If a tilt limit switch fails, something must stop the camera yoke before it hits the drum below. That is this part's only job.

It is fixed to the 12 mm tilt shaft, centred 46 mm left of the head's middle. The shaft has a 4 mm cross hole there, for a spring pin 20 mm long. The stop surface is a flat aluminium floor, 17 mm below the shaft's axis. The yoke must stop at 77.5° from level in both directions. The drive can push with 13 N m at that moment, and the weight of the leaning camera adds up to 8.4 N m.

Along the shaft there is room from 40 to 51 mm left of the middle. Dry, indoors, rarely struck. We need 2,000 a year.

I make one flat arm that serves both directions: it widens upward from the shaft when the camera is level, and carries a land on each flank. Each land lies flat on the floor at 77.5°, touching from 13 to 19.5 mm beside the axis. The force there is about (13 + 8.4) / 0.01625 = 1,320 N. Over 6.5 x 8 mm that is some 25 MPa, so aluminium is enough and the floor isn't dented.

The profile is all that matters, so it is laser cut from 8 mm 6061 plate, then reamed to 12 mm for the shaft and cross-drilled 4 mm for the pin. The 8 mm thickness leaves 2 mm of metal each side of the pin's hole. Round the shaft the arm has an 11 mm radius, so the pin bears on 4 mm of metal at each end: 21.4 / 0.016 / (4 x 4) = 84 MPa.

CAD program (CadQuery, mm):

```python
"""Stop arm. The shaft's axis is Z, and +X is up when the camera is level; z = 0 is the arm's outer face, 50 mm left of the head's middle."""

import math
import cadquery as cq

TILT_STOP = 77.5  # the hard stop, before the yoke's skirt can meet the drum
PLATE = 4


def polar(r, angle):
    return r * math.cos(math.radians(angle)), r * math.sin(math.radians(angle))


CHASSIS_FOOT = -21  # below the tilt axis
SHAFT_D = 12
WHEEL_HUB = 22
WHEEL_PIN = 4
STOP_ARM_T = 8
STOP_ARM_LAND = (13, 19.5)
STOP_ARM_LANDS = [tuple(a + b for a, b in zip(polar(-CHASSIS_FOOT - PLATE, 180 - TILT_STOP), polar(along, 90 - TILT_STOP))) for along in STOP_ARM_LAND]


def stop_arm_outline():
    (inner, outer), hub = STOP_ARM_LANDS, WHEEL_HUB / 2
    touch = math.degrees(math.atan2(inner[1], inner[0]) + math.acos(hub / math.hypot(*inner)))
    upper = [polar(hub, touch), inner, outer]
    return (
        cq.Workplane("XY")
        .polyline(upper + [(x, -y) for x, y in reversed(upper)])
        .threePointArc((-hub, 0), upper[0])
        .close()
    )


pin_hole = cq.Workplane("YZ", origin=(0, 0, STOP_ARM_T / 2)).circle(WHEEL_PIN / 2).extrude(WHEEL_HUB, both=True)

arm = (
    stop_arm_outline()
    .extrude(STOP_ARM_T)
    .faces(">Z")
    .workplane(origin=(0, 0, 0))
    .cskHole(SHAFT_D, SHAFT_D + 1, 90)
    .cut(pin_hole)
)

result = arm
```
